We need 40 pivots a year for the lockable knee of a leg brace. From the inner face of the knee plate outward, the pivot passes through that plate (7.94 mm thick, bore 7.97), a thrust bearing (4), the moving knee head (8) with a needle bearing for an 8 mm shaft, a second thrust bearing (4), and an outer cheek (5, bore 8.02). An M5 screw with a 22 mm head and 10 mm of thread closes the stack from outside, and must tighten on the pivot and not on the bearings. Inside the plate there is 6.35 mm of depth, and 20 mm of radius before the shank bar begins. The locked knee presses the needles on the pivot with 1,750 N; unlocked, it turns through 90 degrees. Grease and sweat are present.

The needles run straight on the pivot, so its surface must be hard while its core stays tough. I turn it from 16MnCr5 in two set-ups, case-harden it with the thread masked, as the wall round that is only 1.5 mm, and 1.3 in the undercut, and grind it to 7.99 mm. This steel rusts in sweat, so I black and oil it, and the bearings must be kept greased. The ground shank presses into the plate with 0.02 mm of interference and slides into the cheek.

A shank of 28.94 mm, the sum of the stack, leaves no margin: where the parts come out a little thick, the screw's head meets the cheek first and squeezes the bearings. I therefore turn the shank 0.5 mm too long, and grind its end to 0.05 mm over the measured stack, nominally 28.99 mm, so that the screw seats on it. An M5 thread runs right through. A flange of 14 × 2 mm stops the hub on the inner face, well inside the room there. No wheel can grind a sharp corner under it, and a radius of even 0.2 mm left there could hold the flange off the plate by nearly as much, which uses up the screw's 0.05 mm. An undercut in the shank, 1 mm wide and 0.2 mm deep, therefore lies against the flange, with a radius of 0.2 mm in its own corner. It is inside the plate, away from the bending.

Taken as held at the faces of plate and cheek, 16 mm apart, with the load spread over the 8 mm bearing, it bends with 5,250 N mm. A section of 8 mm outside and 5 inside then sees about 123 MPa. A 0.4 mm chamfer, ground after the end, leads it into the bearings.

The model, in build123d:

```python
"""A knee hub."""

import math
from build123d import *

PLATE_79 = 7.94
LEAD = 0.4
KNEE_THRUST_T = 4
KNEE_HUB_D = 8
A_KNEE_T = 8
A_KNEE_GAP, A_CHEEK_T = 2 * KNEE_THRUST_T + A_KNEE_T, 5  # between the knee plate and the outer cheek
KNEE_PROUD = 0.05  # the end is ground to this much over the measured stack, so that the screw seats on it and not on the cheek
KNEE_HUB_LONG = PLATE_79 + A_KNEE_GAP + A_CHEEK_T + KNEE_PROUD
UNDERCUT_WIDE, UNDERCUT_DEEP = 1, 0.2  # runout for the grinding wheel, against the flange


def course(points, closed=False):
    """Straights and arcs through corners (u, v) or (u, v, radius): for each its start, direction, length and turn in degrees."""
    spots, legs, count = [Vector(p[0], p[1]) for p in points], [], len(points)
    ways = [(spots[(k + 1) % count] - spots[k]).normalized() for k in range(count if closed else count - 1)]
    turns = [math.degrees(math.atan2(ways[k - 1].cross(ways[k]).Z, ways[k - 1].dot(ways[k]))) if len(p) > 2 else 0 for k, p in enumerate(points)]
    backs = [p[2] * math.tan(math.radians(abs(t) / 2)) if t else 0 for p, t in zip(points, turns)]
    for k, way in enumerate(ways):
        after = (k + 1) % count
        straight = (spots[after] - spots[k]).length - backs[k] - backs[after]
        if straight > 1e-6:
            legs.append((spots[k] + way * backs[k], way, straight, 0))
        if turns[after]:
            legs.append((spots[after] - way * backs[after], way, points[after][2] * math.radians(abs(turns[after])), turns[after]))
    return legs


def on_leg(leg, share, left=0.0):
    start, way, length, turn = leg
    side = Vector(-way.Y, way.X)
    if not turn:
        return start + way * length * share + side * left
    radius, angle = length / math.radians(turn), math.radians(turn * share)
    return start + side * radius + (way * math.sin(angle) - side * math.cos(angle)) * (radius - left)


def edges_of(legs, left=0.0):
    return [Edge.make_three_point_arc(*(on_leg(leg, t, left) for t in (0, 0.5, 1))) if leg[3] else Edge.make_line(on_leg(leg, 0, left), on_leg(leg, 1, left)) for leg in legs]


def rounded(points):
    """A polygon whose corners may have a radius."""
    face = Face(Wire(edges_of(course(points, closed=True))))
    return face if face.normal_at().Z > 0 else -face


def turned(profile):
    """Adds the solid of revolution about z of the points (radius, z)."""
    revolve(Plane.XZ * rounded(profile), Axis.Z)


KNEE_RACE = KNEE_HUB_D / 2 - 0.005
KNEE_HUB_PROFILE = [(2.5, -2), (7, -2), (7, 0), (KNEE_RACE - UNDERCUT_DEEP, 0, UNDERCUT_DEEP), (KNEE_RACE - UNDERCUT_DEEP, UNDERCUT_WIDE), (KNEE_RACE, UNDERCUT_WIDE), (KNEE_RACE, KNEE_HUB_LONG - LEAD), (KNEE_RACE - LEAD, KNEE_HUB_LONG), (2.5, KNEE_HUB_LONG)]

with BuildPart() as hub:
    turned(KNEE_HUB_PROFILE)

result = hub.part
```
